An air gripper has to stand upright on a robot's tool plate. Taking the plate's top and the flange axis as datum, and angles from a line parallel to the gripper's back, there are M5 screws with 8.5 mm heads on a 31.5 mm circle at −15°, 75°, 165° and 255°, and 4 mm dowels on the same circle at 30° and 210°. The gripper's back stands 21 mm off the axis, with M5 threads 78 mm up and 4 mm dowel holes 68 mm up, all 15 mm either side of centre, and its body begins 60 mm up. With the arm level, 0.9 kg of work hangs 165 mm out and 0.5 kg of gripper 91 mm out. We need 1,500 a year.

Two flat faces at a right angle are what an extruded angle already has, so I saw 46 mm lengths of 50 × 100 × 6 mm in 6063-T6 and drill them in a jig. No milling is needed.

The long leg reaches 100 mm up and backs the gripper over 40 mm, past both screws and dowels. The heel lies 27 mm off the axis, which puts the leg's inner face at the required 21 mm. The nearest screw head reaches 19.5 mm, so it clears the leg by 1.5 mm. The gripper starts 60 mm up, which leaves room to bring the screws in.

The level load bends the leg with 0.9 × 9.81 × 0.165 + 0.5 × 9.81 × 0.091 = 1.9 N m. On a 46 × 6 mm section that is 7 MPa, and about 20 MPa with a threefold shock.

Screw holes have clearance; the reamed dowel holes fix the position, so the gripper returns to its place after service.

The part in FreeCAD (millimetres):

```python
"""Gripper bracket."""

import math
import FreeCAD as App
import Part
from FreeCAD import Vector

SIDES = (-1, 1)
CLEAR = {3: 3.4, 4: 4.5, 5: 5.5, 6: 6.6}
PLAY = 0.03
PIN_GRIP = 0.02
LEAD_IN = 0.5
FLANGE_CIRCLE = 31.5
TOOL_PLATE = 7
TOOL_WIDTH = 46
TOOL_RECESS = 2
TOOL_DOWEL = (4, 10)
GRIPPER_DOWELS = (15, -54)
TOOL_SPACER = 12
TOOL_BOTTOM = TOOL_SPACER - TOOL_RECESS
TOOL_TOP = TOOL_BOTTOM + TOOL_PLATE
GRIPPER_TURN = 240
GRIPPER_FACE = 139
GRIPPER_SCREWS = (15, -44)
GRIPPER_ANGLE = (50, 100, 6)

UP = Vector(0, 0, 1)
BACK = Vector(0, 1, 0)
FRONT = Vector(0, -1, 0)


def ring(circle, count, start=0):
    """Points on the underside, with angles counted as seen from below."""
    angles = [math.radians(start + 360 * k / count) for k in range(count)]
    return [Vector(circle / 2 * math.cos(a), -circle / 2 * math.sin(a), 0) for a in angles]


def pair(x, y, z):
    return [Vector(i * x, y, z) for i in SIDES]


def drill(point, way, size, depth):
    return Part.makeCylinder(size / 2, depth, point, way)


def ream(point, way, size, depth):
    """A dowel hole with a lead-in at the face it starts from."""
    lead = Part.makeCone(size / 2 + LEAD_IN, size / 2, LEAD_IN, point, way)
    bore = Part.makeCylinder(size / 2, depth - LEAD_IN, point + way * LEAD_IN, way)
    return lead.fuse(bore)


ANGLE_HEEL = 27
foot, leg, wall = GRIPPER_ANGLE

points = [(0, 0), (foot, 0), (foot, wall), (wall, wall), (wall, leg), (0, leg), (0, 0)]
profile = Part.makePolygon([Vector(-TOOL_WIDTH / 2, y - ANGLE_HEEL, z) for y, z in points])
bracket = Part.Face(profile).extrude(Vector(TOOL_WIDTH, 0, 0))

cuts = []
# flange screw holes
for p in ring(FLANGE_CIRCLE, 4, GRIPPER_TURN - 45):
    cuts.append(drill(p, UP, CLEAR[5], wall))
# plate dowel holes
for p in ring(FLANGE_CIRCLE, 2, GRIPPER_TURN - 90):
    cuts.append(ream(p, UP, TOOL_DOWEL[0] + PLAY, wall))
# gripper screw holes
for p in pair(GRIPPER_SCREWS[0], -ANGLE_HEEL, GRIPPER_FACE + GRIPPER_SCREWS[1] - TOOL_TOP):
    cuts.append(drill(p, BACK, CLEAR[5], wall + 1))
# gripper dowel holes
for p in pair(GRIPPER_DOWELS[0], wall - ANGLE_HEEL, GRIPPER_FACE + GRIPPER_DOWELS[1] - TOOL_TOP):
    cuts.append(ream(p, FRONT, TOOL_DOWEL[0] - PIN_GRIP, wall))

for cut in cuts:
    bracket = bracket.cut(cut)

result = bracket
Part.show(result)
```
